Each of a carrier robot's four forward range sensors needs a bracket that aims it 25° below level or, with the bracket turned over, 25° above. The sensor weighs 5 g, is 26 mm wide, 14 high and 10 deep with eyes 1.5 mm proud, and has two M3 inserts 18 mm apart in its back and a lead from the middle between them. The bracket mounts behind a 2 mm bulkhead, at a window 33 mm wide and 23 high with two 4.1 mm holes 16 mm apart, 7 mm below the window's lower edge, or as far above its upper edge where the bracket is turned over; the sensor looks out through the window at a lid whose inner face is 17 mm ahead of the bulkhead's back, and the yearly need is 1,200.

The angle is the whole job, so one bend in 2 mm 5052 sheet sets it. The foot lies flat on the bulkhead's back with two 4.1 mm rivet holes. The 18 mm leg leans 25° forward through the window. At 30 mm wide the bracket leaves 1.5 mm on each side of the opening.

The sensor sits 8.5 mm up the leg, clear of the bend. Its foremost corner then comes about 15.6 mm ahead of the bulkhead's back, so it stays off the lid.

Two 3.4 mm holes take its screws. The 5 mm cable slot between them is open at the leg's tip, so a lead with its plug already fitted can be laid in sideways. The bracket is symmetrical left to right, so the same piece serves both aims.

The model, in build123d:

```python
"""Sensor bracket. Its foot lies on y = 0 behind the bulkhead; its leg leans forward, toward -y, through a window.
The bend is at z = 0, 4 mm inside the window's edge next to the rivets."""

import math
from build123d import *

SHEET_T = 2
BEND_R = 2
BEND = SHEET_T + BEND_R
RIVET_HOLE = 4.1
SENSOR_PITCH = 18
RANGER_H = 14
RANGER_TILT = 25
MOUNT_HALF = 15
MOUNT_LEG = 18
MOUNT_RIVETS = [(-8, -11), (8, -11)]
CLEAR = {3: 3.4, 4: 4.5, 5: 5.5, 6: 6.6}


def polar(r, angle):
    return r * math.cos(math.radians(angle)), r * math.sin(math.radians(angle))


def outline(*corners, on=Plane.XY):
    """A closed outline. A corner's third number rounds it, or bevels it if negative."""
    points, runs = [Vector(*c[:2]) for c in corners], []
    for k, (corner, p) in enumerate(zip(corners, points)):
        size = corner[2] if len(corner) > 2 else 0
        a, b = (points[k - 1] - p).normalized(), (points[(k + 1) % len(points)] - p).normalized()
        half = math.acos(max(-1, min(1, a.dot(b)))) / 2
        cut = size / math.tan(half) if size > 0 else -size
        crown = p + (a + b).normalized() * (size / math.sin(half) - size) if size > 0 else None
        runs.append((p + a * cut, crown, p + b * cut))
    edges = []
    for (start, crown, end), following in zip(runs, runs[1:] + runs[:1]):
        if (end - start).length > 1e-6:
            edges.append(Edge.make_line(start, end) if crown is None else Edge.make_three_point_arc(start, crown, end))
        if (following[0] - end).length > 1e-6:
            edges.append(Edge.make_line(end, following[0]))
    face = Face(Wire(edges))
    return on * (face if face.normal_at().Z > 0 else -face)


def strip(t, *corners, on=Plane.XY):
    """A bent sheet's section: one face runs through the corners (u, v, inside radius), the sheet lies to its left."""
    points = [Vector(*c[:2]) for c in corners]
    ways = [(b - a).normalized() for a, b in zip(points, points[1:])]
    near, far = [], []
    for corner, p, a, b in zip(corners, points, ways[:1] + ways, ways + ways[-1:]):
        q = p + Vector(-a.Y - b.Y, a.X + b.X) * (t / (1 + a.dot(b)))
        radii = (0, 0) if len(corner) < 3 else (corner[2] + t, corner[2]) if a.cross(b).Z > 0 else (corner[2], corner[2] + t)
        near.append((p.X, p.Y, radii[0]))
        far.append((q.X, q.Y, radii[1]))
    return outline(*near, *far[::-1], on=on)


MOUNT_FACE = Plane((0, *polar(RANGER_H / 2 + 1.5, 90 + RANGER_TILT)), x_dir=(1, 0, 0), z_dir=(0, *polar(1, 180 + RANGER_TILT)))  # where the sensor sits on its bracket

with BuildPart() as bracket:
    extrude(strip(SHEET_T, polar(MOUNT_LEG, 90 + RANGER_TILT), (0, 0, BEND_R), (0, -MOUNT_LEG), on=Plane.YZ), MOUNT_HALF, both=True)
    with BuildSketch(MOUNT_FACE):
        SlotCenterPoint((0, MOUNT_LEG / 2), (0, 0), 5)  # cable way
        with GridLocations(SENSOR_PITCH, 0, 2, 1):
            Circle(CLEAR[3] / 2)
    extrude(amount=-SHEET_T, mode=Mode.SUBTRACT)
    with Locations(*[(x, 0, z) for x, z in MOUNT_RIVETS]):
        Cylinder(RIVET_HOLE / 2, 2 * BEND, rotation=(90, 0, 0), mode=Mode.SUBTRACT)

result = bracket.part
```
